A small humanoid's torso turns on a crossed roller bearing above its pelvis. This part holds the bearing's outer ring.

Datum: waist axis; z = 0 is the top of the plate that the ring rests on.
- Ring: 31 mm outside, 5 mm wide, to be held radially and all round from above. Its moving inner parts need a 27.5 mm opening.
- M2.5 threads in the servo below: (±15, −13) and (±15, −30).
- The plate below has 2.2 mm holes at (±13, 13); M2 screws come up through them and reach 4 mm above z = 0.
- A 34 mm disc turns above, its underside at z = 6.2. A floor lies at z = 9.2.
- Tilting moment up to 16 N m, the bearing's limit.
- Indoors, dry. Six a year.

The ring needs a true bore and a lip in one piece, so I mill this from 6061-T6 plate and mask the bore when it is anodised. The bore is 30.99 mm, a light press, and 5 mm deep like the ring, with a 0.4 mm lead-in. The plate below and the lip above then hold the ring without shims.

The lip is 0.8 mm thick with a 27.5 mm opening. That makes the seat 5.8 mm high, 0.4 mm under the turning disc. At 16 N m the ring lifts with at most 16,000 / (π × 14.6²) = 24 N per mm of lip. Acting at mid-lip, this bends it to about 200 MPa, against a yield of about 275.

The outline is 36 mm wide, which leaves 2.5 mm beside the bore. Four clearance holes pass the M2.5 screws to the servo. The two front holes are tapped M2, as their screws come from below. Behind the bore is a 10 mm hole.

CAD program (CadQuery, mm):

```python
"""Waist seat. Holds the outer ring in its bore, and down on the base by a lip all round"""

import cadquery as cq

CLEAR = {2: 2.2, 2.5: 2.7, 3: 3.2}
LEAD_IN = 0.4
SMALL_ROW, SMALL_ROWS = 15, (4, -13, -30)
PRESS = 0.01
WAIST_BEARING, WAIST_RINGS = (20, 31, 5), (23.5, 27.5)  # crossed rollers
SEAT_W = 36
SEAT_LIP = 0.8
SEAT_FRONT_SCREWS = [(-13, 13), (13, 13)]
SEAT_H = WAIST_BEARING[2] + SEAT_LIP
SEAT_SCREWS = [(s * SMALL_ROW, y) for y in SMALL_ROWS[1:] for s in (-1, 1)]

half = SEAT_W / 2
back = SMALL_ROWS[2] - 3.5
bore = WAIST_BEARING[1] - PRESS

seat = (
    cq.Workplane("XY", origin=(0, back, 0))
    .box(SEAT_W, half - back, SEAT_H, centered=(True, False, False))
    .edges("|Z and >Y").fillet(10)
    .edges("|Z and <Y").fillet(3)
)

seat = (
    seat.faces(">Z").workplane(origin=(0, 0, 0))
    .pushPoints([(0, 0)]).hole(WAIST_RINGS[1])
    .pushPoints([(0, SMALL_ROWS[2] + 6.5)]).hole(10)
    .pushPoints(SEAT_SCREWS).hole(CLEAR[2.5])
    .pushPoints(SEAT_FRONT_SCREWS).hole(2)
)

seat = (
    seat.faces("<Z").workplane(origin=(0, 0, 0))
    .pushPoints([(0, 0)])
    .cskHole(bore, bore + 2 * LEAD_IN, 90, depth=WAIST_BEARING[2])
)

result = seat
```
